This gear is the planet of a two-stage joint drive, three to a stage, and the same part serves both stages, which makes 30,000 a year. It runs 15.3 mm from the drive's axis between an 18-tooth sun and an 84-tooth ring gear, both of module 0.6 and 20° pressure angle, on a 5 mm hardened pin with a wrapped composite bush 7 mm outside and 5 mm long; the faces beside it stand 6.3 mm apart. In the output stage the sun and the ring each press on its teeth with up to 735 N at peak and 262 N in steady work, in the first stage it spins at about 2,700 rpm on its pin, and each drive is greased for life and assembled by hand.

The centre distance fixes 33 teeth: 0.6 × (18 + 33) / 2 = 15.3 mm. What is left to choose is the width, the steel and the bore.

The gear is 6 mm wide, which leaves 0.3 mm of end play. At peak, 735 / (6 × 0.6 × 0.37) is about 550 MPa at the tooth root, and about 200 MPa in steady work. The load also reverses, since sun and ring push on opposite flanks. That calls for 16MnCr5, hobbed and case-hardened.

Hardening moves the bore, so it is ground afterwards to 7 mm for the bush. The bush then sees 1,470 / (5 × 5) = 59 MPa at peak. There are 5.6 mm of steel between bore and tooth root, so the press fit does not spread the teeth.

The tooth ends have 0.3 mm chamfers, which lead the planets into mesh by hand. The teeth are thinned by 0.02 mm for backlash.

The model, in build123d:

```python
"""Large planet."""

import math
from types import SimpleNamespace as Sizes
from build123d import *

FAR = 600


def sin(angle):
    return math.sin(math.radians(angle))


def cos(angle):
    return math.cos(math.radians(angle))


def tan(angle):
    return math.tan(math.radians(angle))


def polar(r, angle):
    return r * cos(angle), r * sin(angle)


BEARING_FRONT = 5.5
PARTITION = 1.2
FLOAT = 0.15
WASHER_T = 0.3
BOARD_T = 1.2
BOARD_ROOM = 2.3
BACKLASH = 0.02
TOOTH_END = 0.3


def drive_size(**given):
    """A drive's sizes, with the levels along its axis that follow from them."""
    s = Sizes(**given)
    s.stage = 1 + s.ring_teeth / s.sun_teeth
    s.orbit = s.module * (s.sun_teeth + s.planet_teeth) / 2
    s.nose_d = s.bearing_od + 4
    s.mount_r = (s.od + s.ring_od) / 4
    s.cover_r = s.od / 2 - 1.9
    s.disc_r = s.orbit + s.pin / 2 + 0.9
    s.sun_length = s.face + s.plate + 0.2
    s.bearing_back = BEARING_FRONT - s.bearing_width
    s.cap_back = s.bearing_back - s.step
    s.front = s.bearing_back - 3 * s.step
    s.carrier_back = s.bearing_back - 0.4 - s.disc
    s.plate_front = s.carrier_back - s.face - 2 * FLOAT - WASHER_T
    s.plate_back = s.plate_front - s.plate
    s.floor = s.plate_back - s.face - 2 * FLOAT - WASHER_T
    s.stack_front = s.floor - PARTITION - 0.8 - s.coil
    s.stack_back = s.stack_front - s.stack
    s.back = s.stack_back - s.coil - BOARD_ROOM - BOARD_T
    s.rotor_bearings = (s.stack_front + s.stack_back) / 2 + s.rotor_bearing[1]
    s.code_back = s.back + BOARD_T + s.code_gap
    s.board_d = s.stator - 3
    s.sun_bore = round(s.tube[0] + 0.44, 1)
    s.sun_root = s.module * (s.sun_teeth - 2.5)
    return s


ARM_DRIVE = dict(slots=18, poles=20, sun_teeth=18, planet_teeth=33, ring_teeth=84, bearing="crossed roller bearing", bearing_width=8, step=1, rotor_bearing=(19, 5), mount=3, case_dowel=3, dowel_out=4,
                 code_ring=(26, 34, 2.5), code_gap=1.8, rotor_sensor=17.5, output_sensor=8.8, plug_slot=18.4, plug_from=10.5, plug_r=19.5, phase_pin=(2, 3))
LARGE = drive_size(**ARM_DRIVE, name="Large", od=67, stator=60, stack=15, coil=4.5, gap_d=43, gap=0.6, rotor_bore=33, torque=0.75, peak=2.1, rpm=6000, grams=(172, 73),
                   module=0.6, face=6, ring_od=56, plate=3.8, disc=5.2, lug_r=21, pin=5, bush=(7, 5), pin_lengths=(11.5, 9.5), pin_sunk=5.6, tube=(6, 5.5),
                   hub=30, bearing_od=46, bearing_grams=(30, 22), mounts=(0, 60, 120, 180, 240, 300), tacks=(30, 210), bolt=4, bolt_r=10.5, dowel=(5, 10), board_screws=49.5, phase=polar(25.5, 50))


def section(corners):
    """The sketch that a turned piece is revolved from. Corners are (r, z); a third number chamfers one, or rounds it if negative."""
    runs = []
    for k, (r, z, *edge) in enumerate(corners):
        here = Vector(r, z)
        runs.append([here + (Vector(other[:2]) - here).normalized() * abs(edge[0]) for other in (corners[k - 1], corners[(k + 1) % len(corners)])] if edge else [here])
    edges = []
    for corner, run, following in zip(corners, runs, runs[1:] + runs[:1]):
        if len(run) > 1:
            edges.append(Edge.make_tangent_arc(run[0], Vector(corner[:2]) - run[0], run[1]) if corner[2] < 0 else Edge.make_line(*run))
        if (run[-1] - following[0]).length > 1e-6:
            edges.append(Edge.make_line(run[-1], following[0]))
    return Plane.XZ * Face(Wire(edges))


def tooth_outline(module, teeth, tip, root, thin):
    """Corners and mid-flank points of involute teeth, seven a tooth; tip and root in modules from the pitch circle."""
    pitch_r = module * teeth / 2
    base, radii = pitch_r * cos(20), (pitch_r - root * module, pitch_r, pitch_r + tip * module)

    def half(r):
        angle = math.acos(min(base / r, 1))
        return 90 / teeth + math.degrees(tan(20) - math.radians(20) - math.tan(angle) + angle - thin / 2 / pitch_r)

    return [[*(polar(r, at - half(r)) for r in radii), polar(radii[2], at), *(polar(r, at + half(r)) for r in radii[::-1])] for at in (360 * k / teeth for k in range(teeth))]


def gear(module, teeth, tip=1, root=1.25, thin=BACKLASH):
    """The sketch of a spur gear with a tooth on +x."""
    outline, edges = tooth_outline(module, teeth, tip, root, thin), []
    for tooth, following in zip(outline, outline[1:] + outline[:1]):
        edges += [Edge.make_three_point_arc(*tooth[:3]), Edge.make_line(tooth[2], tooth[4]), Edge.make_three_point_arc(*tooth[4:]), Edge.make_line(tooth[6], following[0])]
    return Face(Wire(edges))


def gear_blank(module, teeth, length, bore):
    tip = module * (teeth + 2) / 2
    return [(bore / 2, 0), (tip, 0, TOOTH_END), (tip, length, TOOTH_END), (bore / 2, length)]


s = LARGE
blank = gear_blank(s.module, s.planet_teeth, s.face, s.bush[0])
module = s.module
teeth = s.planet_teeth
thin = BACKLASH

with BuildPart() as wheel:
    revolve(section(blank), Axis.Z)
    extrude(gear(module, teeth, tip=1.1, thin=thin), FAR, both=True, mode=Mode.INTERSECT)

result = wheel.part
```
